A removable lid closes the wiring space at the back of a servo motor. Measure from the centre of the motor's rear rim.

- Rim: 113.4 mm square, corners 13.2 mm radius, wall 3.5 mm.
- Ribs inside the rim, 7.5 mm wide, take four countersunk M4 sealing screws at ±35, ±50.5. Their holes open inside the gasket's line, so each screw must bring its own seal.
- A foam gasket, 2 mm thick, lies on the rim and must be held at 1.3 mm however hard the screws are driven. It has a 6.4 mm hole at each screw.
- The lid must find its own place on the rim.
- Coolant, oil and chips; IP65.
- Volume: 2,000 a year.

Tightening must not decide how far the foam is squeezed. Four round stops, 6.4 mm across and 1.3 high, therefore pass through the gasket and seat on the ribs.

Stops, lips and countersinks all lie along one direction of draw, so A380 die-cast to size needs no machining. Without draft, the stops and the screw holes below their countersinks would drag in the die. Both therefore have 3°: the stops narrow from 6.4 mm to 6.26 mm at their tips, and the holes widen from 4.5 mm there to 4.8 mm at the countersink. The plate is 4 mm thick, enough to sink the M4 heads. Inside the gasket's land it is hollowed by 1.5 mm to save metal.

Four lips, each 40 mm long, reach 3 mm down. After the 1.3 mm gap they enter the rim by 1.7 mm, with about 0.4 mm of play a side, and centre the lid before the screws go in. The outer edge is rounded at 2 mm.

The part in FreeCAD (millimetres):

```python
"""Rear cover. z = 0 is the underside of its plate, 1.3 outside the rim's face, and z points away from the motor."""

import FreeCAD as App
import Part
from FreeCAD import Vector
from math import radians, tan

FRAME, CORNER_R = 115, 14
FRONT_L, HOUSING_L, LENGTH = 54, 168, 310
REAR_AT = FRONT_L + HOUSING_L
CLEARANCE = {3: 3.4, 4: 4.5, 5: 5.5}  # ISO 273
SINK = 2.28  # a countersink's diameter, in screw diameters
COVER_T = 4
GASKET_GAP = 1.3
STOP_D = 6.4
DRAFT = 3  # on the stops and the screw holes
REAR_L = LENGTH - COVER_T - GASKET_GAP - REAR_AT
OUTER_DRAFT = 0.55
RIM_W = 3.5
RIM = FRAME - 2 * REAR_L * tan(radians(OUTER_DRAFT))
RIM_R = CORNER_R - (FRAME - RIM) / 2
RIB = (35, 50.5)


def corners(x, y):
    return [(x, y), (-x, y), (-x, -y), (x, -y)]


def rounded_rectangle(length, width, radius, z):
    arcs = [
        Part.makeCircle(radius, Vector(x, y, z), Vector(0, 0, 1), 90 * i, 90 * i + 90)
        for i, (x, y) in enumerate(corners(length / 2 - radius, width / 2 - radius))
    ]
    edges = []
    for i, arc in enumerate(arcs):
        edges += [Part.makeLine(arcs[i - 1].Vertexes[-1].Point, arc.Vertexes[0].Point), arc]
    return Part.Wire(edges)


def tapered_block(length, width, radius, height, taper):
    """A rounded rectangle drawn from z = 0 to the height, narrowing by the taper on every side."""
    inset = abs(height) * tan(radians(taper))
    base = rounded_rectangle(length, width, radius, 0)
    end = rounded_rectangle(length - 2 * inset, width - 2 * inset, radius - inset, height)
    return Part.makeLoft([base, end], True, True)


def countersunk_hole(size, depth, draft=0):
    """Clearance and seat for an ISO 10642 screw, from z = 0 down. With draft, the clearance widens toward the seat."""
    bore, head, slope = CLEARANCE[size] / 2, SINK * size / 2, tan(radians(draft))
    neck = (bore + (depth - head) * slope) / (1 - slope)  # where the clearance meets the seat
    seat = Part.makeCone(neck, head, head - neck, Vector(0, 0, neck - head))
    length = depth - (head - neck)
    if draft:
        clearance = Part.makeCone(bore, neck, length, Vector(0, 0, -depth))
    else:
        clearance = Part.makeCylinder(bore, length, Vector(0, 0, -depth))
    return seat.fuse(clearance)


cover = tapered_block(RIM, RIM, RIM_R, COVER_T, 3)
cover = cover.makeFillet(2, [e for e in cover.Edges if e.CenterOfMass.z > COVER_T - 0.001])

# Hollow inside the gasket's land, and four lips that centre it in the rim
cover = cover.cut(tapered_block(88, 84, 8, 1.5, 20))
lip = tapered_block(3, 40, 1, -3, 6).translated(Vector(RIM / 2 - RIM_W - 1.8, 0, 0))
lips = [lip.rotated(Vector(0, 0, 0), Vector(0, 0, 1), 90 * i) for i in range(4)]

# Stops that seat on the shield's ribs
stops = [
    Part.makeCone(STOP_D / 2 - GASKET_GAP * tan(radians(DRAFT)), STOP_D / 2, GASKET_GAP, Vector(x, y, -GASKET_GAP))
    for x, y in corners(*RIB)
]
cover = cover.multiFuse(lips + stops).removeSplitter()

hole = countersunk_hole(4, COVER_T + GASKET_GAP, DRAFT)
cover = cover.cut([hole.translated(Vector(x, y, COVER_T)) for x, y in corners(*RIB)])

result = cover
Part.show(result)
```
